Fingers must be kept out of a belt drive on a robot's carriage. With x measured from the sliding beam's side, y backward from the reducer's axis and z up from the carriage, clamps on the beam pass out to x = 25.2; the reducer, 64 mm square at x = 82, and a column 70 × 60 mm at x = 75, y = 124 rise through the cover, and the column's foot reaches x = 128, y = 157. Two legs with faces at x = 131.5 offer M4 threads at y = −40 and 52, z = 13, and a switch near y = −64 reaches z = 116. To the right, a cable chain's bracket that begins at x = 135 and y = 157 reaches z = 8, and a grease tube arches past. Two vacuum gauges 31 mm square must be readable from the front, the cover must come off without disturbing the drive, and 200 are needed a year.

The cover is a shell of 1.5 mm DC01 with a front, a right side, a partial top and a 22 mm return at the back. It is open toward the beam and below, so after two screws, and with the gauges' leads and tubes disconnected and the grease tube bent aside, it lifts 6 mm, which clears the chain's bracket by 2 mm, and slides off sideways.

It begins at x = 27, 1.8 mm outside the passing clamps, and its right side lies flat on the legs. The back stands 1.5 mm behind the column's foot. The top is at z = 120, which leaves 2.5 mm over the switch.

Behind y = −35 the top is cut away for reducer and column, except for a 17 mm strip that stiffens the right edge. That clears the reducer by 3 mm in front and 2 mm at the side.

The gauges sit side by side on the front, 51 mm apart, each with a 10.5 mm hole for its port and two M3 screw holes. The sheet is laser cut and bent, with the corners relieved.

The cover doesn't keep fingers out by itself. Between its edge and the beam 27 mm stay open, and 51 mm behind the front the belt runs onto an idler. The clamps need that gap, so no sheet can close it: the robot must run inside a fence whose door switch stops it. In teaching, when the enabling switch bridges that door, it may move only at reduced speed, and hands stay off the drive. The cabinet has terminals for the door switch, but the robot comes without a fence. The lead engineer must therefore choose: either a fence is sold with each robot, or the instructions forbid running it without one.

The model, in CadQuery:

```python
"""Carriage cover.

The solid's origin is at x = 133, y = 27, z = 0 in the axes of the description above.
COVER_X, COVER_Y and GAUGE_X count from the robot's own origin, at x = -30, y = 27.
"""

import math
import cadquery as cq

SHEET = 1.5
SHEET_R = 1.5
CROSS_DRIVE_Y = -27
LEG_X = (-40, 52)
COVER_X, COVER_Y, COVER_Z = (57, 163), (-135, 133), (4, 120)
GAUGE_X, GAUGE_Z = (82, 133), 89
CLEAR = {3: 3.4, 4: 4.5, 5: 5.5, 6: 6.6, 8: 9, 10: 11, 12: 13.5, 16: 17.5}

COVER_SEATS = [(CROSS_DRIVE_Y + x, 13) for x in LEG_X]
GAUGES = [(x - COVER_X[1], GAUGE_Z) for x in GAUGE_X]


def arc_slot(wp, x, z, way, r=9, angle=70):
    """Draws a round-ended arc slot about x, z; it bulges toward +x or -x, as way is 1 or -1."""
    a = math.radians(angle)
    c, s = math.cos(a), math.sin(a)
    h = SHEET / 2

    def at(u, v):
        return x + way * u, z + v

    tip = r * c - h * s, r * s + h * c
    return (
        wp.moveTo(*at((r + h) * c, -(r + h) * s))
        .threePointArc(at(r + h, 0), at((r + h) * c, (r + h) * s))
        .threePointArc(at(*tip), at((r - h) * c, (r - h) * s))
        .threePointArc(at(r - h, 0), at((r - h) * c, -(r - h) * s))
        .threePointArc(at(tip[0], -tip[1]), at((r + h) * c, -(r + h) * s))
        .close()
    )


def make_carriage_cover():
    (y0, y1), (z0, z1), left = COVER_Y, COVER_Z, COVER_X[0] - COVER_X[1]
    bend = SHEET + SHEET_R
    relief = bend + 0.5
    front = cq.Workplane("XZ", origin=(0, y0, 0))

    walls = (
        cq.Workplane("XY", origin=(0, 0, z0))
        .moveTo(left, y0)
        .lineTo(-bend, y0)
        .tangentArcPoint((0, y0 + bend), relative=False)
        .lineTo(0, y1 - bend)
        .tangentArcPoint((-bend, y1), relative=False)
        .lineTo(-22, y1)
        .lineTo(-22, y1 - SHEET)
        .lineTo(-bend, y1 - SHEET)
        .tangentArcPoint((-SHEET, y1 - bend), relative=False)
        .lineTo(-SHEET, y0 + bend)
        .tangentArcPoint((-bend, y0 + SHEET), relative=False)
        .lineTo(left, y0 + SHEET)
        .close()
        .extrude(z1 - relief - z0)
    )
    lid = (
        cq.Workplane("XZ", origin=(0, y1 - relief, 0))
        .moveTo(0, z1 - 10)
        .lineTo(0, z1 - bend)
        .tangentArcPoint((-bend, z1), relative=False)
        .lineTo(left, z1)
        .lineTo(left, z1 - SHEET)
        .lineTo(-bend, z1 - SHEET)
        .tangentArcPoint((-SHEET, z1 - bend), relative=False)
        .lineTo(-SHEET, z1 - 10)
        .close()
        .extrude(y1 - y0 - 2 * relief)
    )
    # the reducer and the column rise here
    opening = cq.Workplane("XY", origin=(left, CROSS_DRIVE_Y - 35, z1 - SHEET)).box(
        -17 - left, y1 - CROSS_DRIVE_Y + 35, SHEET, centered=False
    )

    cover = (
        walls.union(lid)
        .cut(opening)
        .copyWorkplane(cq.Workplane("YZ"))
        .pushPoints(COVER_SEATS).circle(CLEAR[4] / 2).cutBlind(-SHEET)
        .copyWorkplane(front)
        .pushPoints(GAUGES).circle(10.5 / 2).cutBlind(-SHEET)
        .copyWorkplane(front)
        .pushPoints([(x + dx, z) for x, z in GAUGES for dx in (-10, 10)])
        .circle(CLEAR[3] / 2).cutBlind(-SHEET)
        .copyWorkplane(front)
        .pushPoints([(x + dx, z - 50) for x, z in GAUGES for dx in (-11, 11)])
        .circle(2.5 / 2).cutBlind(-SHEET)
    )

    knockouts = cq.Workplane("XZ", origin=(0, y0, 0))
    for x, z in GAUGES:
        for way in (1, -1):
            knockouts = arc_slot(knockouts, x, z - 36, way)
    return cover.cut(knockouts.extrude(-SHEET))


result = make_carriage_cover()
```
